A servo motor's front bearing has to be held endways in its aluminium end casting. This part clamps its outer ring from behind.
- Datum: rear face of the bearing, rearward positive.
- Bearing: 42 mm outside; its inner ring, 27 mm over, turns and must not be touched. The casting's 42 mm seat runs on to 2 mm.
- A 25 mm shaft passes through.
- Three M5 screws come from the front on a 62 mm circle, 120° apart. Their tips reach 10 mm, and nobody can hold a nut behind them.
- Load: up to 150 N along the shaft, rearward.
- Room behind the casting: 80 mm in diameter, 30 mm deep.
- 100 °C, dry; 1,500 a year.

With no access for nuts, the cap itself must be threaded. Free-cutting steel holds M5 threads well at this depth and turns quickly from a sawn slug; zinc plating keeps it clean.

A 41.9 mm nose enters the seat and presses on the bearing. It is 3.5 mm long where the seat has only 2 mm left, so the rim stays 1.5 mm off the casting and all the screw force reaches the ring. The nose's face is relieved 1 mm deep inside 36 mm, which keeps it off the turning inner ring.

The rim is 74 mm across and 8 mm thick. The screws enter it at 3.5 mm and end at 10 mm, giving 6.5 mm of thread, and 3.5 mm of metal remains outside each hole. Shared by three screws, 150 N is 50 N each. The 28 mm bore clears the shaft by 1.5 mm.

CAD program (build123d, mm):

```python
"""Bearing cap. Clamps the front bearing's outer ring."""

from math import cos, radians, sin
from build123d import *

LEAD_IN = 0.5
CAP_PCD = 62
CAP_ANGLES = (90, 210, 330)
CLIP_ROOM_D = 36
FRONT_BEARING = (20, 42, 12, 27)
CAP_D, CAP_T, CAP_NOSE, CAP_BORE, CAP_RELIEF = 74, 8, 3.5, 28, 1


def polar(r, angle):
    return r * cos(radians(angle)), r * sin(radians(angle))


def turned(points, rounds=()):
    """Half a section about z from (diameter, z) points; rounds: (index of a point, radius)."""
    with BuildSketch() as half:
        Polygon(*[(d / 2, z) for d, z in points], align=None)
        for index, radius in rounds:
            fillet(half.vertices().sort_by_distance((points[index][0] / 2, points[index][1]))[0], radius)
    return Plane.XZ * half.sketch


def cap_outside():
    nose, back = FRONT_BEARING[1] - 0.1, CAP_NOSE + CAP_T
    return [(nose - 2 * LEAD_IN, 0), (nose, LEAD_IN), (nose, CAP_NOSE), (CAP_D - 2 * LEAD_IN, CAP_NOSE), (CAP_D, CAP_NOSE + LEAD_IN), (CAP_D, back - LEAD_IN), (CAP_D - 2 * LEAD_IN, back)]


def cap_inside():
    return [(CLIP_ROOM_D, 0), (CLIP_ROOM_D, CAP_RELIEF), (CAP_BORE, CAP_RELIEF), (CAP_BORE, CAP_NOSE + CAP_T)]


with BuildPart() as cap:
    revolve(turned(cap_outside() + cap_inside()[::-1]), Axis.Z)
    with Locations(*[polar(CAP_PCD / 2, angle) for angle in CAP_ANGLES]):
        Hole(5 / 2)

result = cap.part
```
